Where the straight runner of a drone's landing gear meets a bent leg, two aluminium tubes have to be joined end to end, in line and for good.

Both tubes are 25 mm outside and 21 mm inside, with square sawn ends that stand 3 mm apart. Take the middle of that gap as the datum. The common axis is 23 mm above the ground, and the joint must not touch it: stay within 40 mm diameter. Nothing limits the length inside the tubes for the first 45 mm.

In a 3 g landing the nearest foot takes 567 N, 63 mm from the datum. Assume that all of it bends the joint: 36 N m. Mud, stubble, fertiliser and daily hosing are normal. There are four joints to a drone, so 12,000 a year.

I join the tubes from the inside, with a hollow spigot each way from a 3 mm web, and bond them on. Each spigot reaches 28.5 mm into its tube. It is 20.9 mm across at the web and slightly slimmer toward the tip, which leaves room for adhesive in the 21 mm bore.

At the web the spigot is 20.9 mm outside and about 15.4 mm inside, a section modulus of roughly 630 mm³. The 36 N m then gives 57 MPa, which PA6-GF30 can carry even when damp. A collar 33 mm across also covers the last 9.5 mm of each tube. It hides the sawn edges, and it clears the ground by 6.5 mm.

The piece is the same on both sides of the web, so the injection mould parts there and every surface drafts away from it. The hollow middle keeps the plastic from becoming a thick lump.

The model, in CadQuery:

```python
"""Skid coupling. Both tubes are bonded on its spigots"""

import cadquery as cq

LEG_D = 25
LEG_WALL = 2
COUPLING_D = 33
COUPLING_L = 22
COUPLING_WEB = 3
SPIGOT_L = 30

r, web, end = LEG_D / 2, COUPLING_WEB / 2, COUPLING_L / 2
half = [(COUPLING_D / 2, 0), (COUPLING_D / 2 - 0.2, end), (r + 0.25, end), (r + 0.1, web), (r - LEG_WALL - 0.05, web),
        (r - LEG_WALL - 0.3, SPIGOT_L - 1), (r - LEG_WALL - 0.9, SPIGOT_L), (r - 4.4, SPIGOT_L), (r - 4.8, 0)]
coupling = (
    cq.Workplane("XZ")
    .polyline(half)
    .close()
    .revolve(360, (0, 0, 0), (0, 1, 0))
    .edges("%CIRCLE")
    .edges(cq.selectors.RadiusNthSelector(-2))  # outer rim
    .fillet(0.8)
    .mirror("XY", union=True)
)

result = coupling
```
